A bare steel handlebar is slippery in wet hands, so the straight end of each of a floor machine's two handles gets a soft sleeve. The bar is 25 mm across and straight for 92 mm from its bend; a throttle collar takes up 74 to 90 mm from there, and its lever runs under the sleeve at least 22 mm from the bar's axis, and fingers reach round it to squeeze it toward the sleeve. The bar lies fore and aft, so a push of 80 N acts along the sleeve; hands bring water and detergent, and 800 sleeves a year are needed.

The sleeve must stay put without glue, so that it can be replaced. I mould it in EPDM, which stands water and detergent, round a core pin.

The bore is 23 mm for a 25 mm bar, a stretch of 9 %. With a modulus of about 3 MPa, that presses on the bar with some 0.066 MPa, or about 370 N over the whole 5650 mm². Wet with detergent, at a friction coefficient of about 0.3, that holds some 110 N. A forward push drives the sleeve against the throttle's collar, which stops it. A pull back has friction alone against it. The hand's squeeze passes through to the bar and adds to that friction, but least when the hand is dry and the bar still wet under the sleeve: at a coefficient of about 0.8 on the rubber, a squeeze of 100 N is enough to pull with 80 N, and adds only 30 N. The sleeve then holds some 140 N. With a bore of 24.3 mm, a stretch of 3 %, it would press with only some 0.02 MPa and hold 34 N wet, or 64 N with the squeeze: some 16 N short, so that it would creep onto the bend. The tight sleeve goes on with soapy water and a twist, before the throttle, and comes off in the same way once the throttle is off.

It is 72 mm long, which leaves 1 mm at the bend and 1 mm at the collar, and up to 1 mm more at each as the stretch shortens it. That is short for a large hand, whose last finger will rest on the bend. The outside is 31 mm, for a wall of 4 mm. On the bar it swells to about 32.5 mm, and leaves over 5 mm to the lever even at its root. The outer edges are rounded by 2.5 mm. The surface is plain, so the mould parts simply in two halves.

The model, in FreeCAD:

```python
"""Grip."""

import FreeCAD as App
import Part
from FreeCAD import Vector

HANDLE_D = 25

GRIP_LONG = 72
GRIP_D = 31
GRIP_BORE = HANDLE_D - 2  # its stretch holds it on the wet bar without glue

grip = Part.makeCylinder(GRIP_D / 2, GRIP_LONG)
rims = [e for e in grip.Edges if isinstance(e.Curve, Part.Circle)]
grip = grip.makeFillet(2.5, rims)
bore = Part.makeCylinder(GRIP_BORE / 2, GRIP_LONG + 2, Vector(0, 0, -1))

result = grip.cut(bore)
Part.show(result)
```
